- The part ties together the two long arms of a dozer blade's push frame. Each frame has two: one under the lift actuator, one at the blade's swivel.
- The arms are 50.8 mm square steel tubes, parallel and level, with their centre lines 550 mm apart. The part is welded between them.
- Datum: midway between the arms. Two upright lugs, 6.35 mm thick and 26 mm apart, are welded on top there for the actuator's pin.
- A flat plate is welded across the tops of both parts, so these must lie level with the arms' tops.
- Load: 4 kN up or down at the middle.
- Works in wet sand; the frame is painted after welding.
- 10 a year.

The load is bending in the middle of a 499 mm span, and the top must be flat and flush with the arms. The same 50.8 mm square tube as the arms does that with no fitting, and the frame keeps to one section.

- Length: 550 − 50.8 = 499.2 mm, sawn square, so it drops between the arms' inner faces.
- Wall: 2.4 mm. Taken as a beam on two supports, it sees 4,000 × 499 / 4 = 499 N m; with a section modulus of about 6,400 mm³ at the vent hole that is 78 MPa. S355 leaves plenty for the welds, and the wall is thick enough to weld to the 6.35 mm lugs.
- A 5 mm hole in the middle of the lower wall lets hot air out while the ends are welded shut, and water out afterwards.

Sawing and one drilled hole are all the work.

The part in CadQuery (millimetres):

```python
"""Cross tube."""

import cadquery as cq

TUBE = 50.8
TUBE_WALL = 2.4
TUBE_R = 4.5
ARM_Y = 275


def square_tube(long):
    inside = TUBE - 2 * TUBE_WALL
    outer = cq.Workplane("XY").box(long, TUBE, TUBE).edges("|X").fillet(TUBE_R)
    inner = cq.Workplane("XY").box(long, inside, inside).edges("|X").fillet(TUBE_R - TUBE_WALL)
    return outer.cut(inner)


vent = cq.Workplane("XY").circle(5 / 2).extrude(-TUBE)

result = square_tube(2 * ARM_Y - TUBE).cut(vent)
```
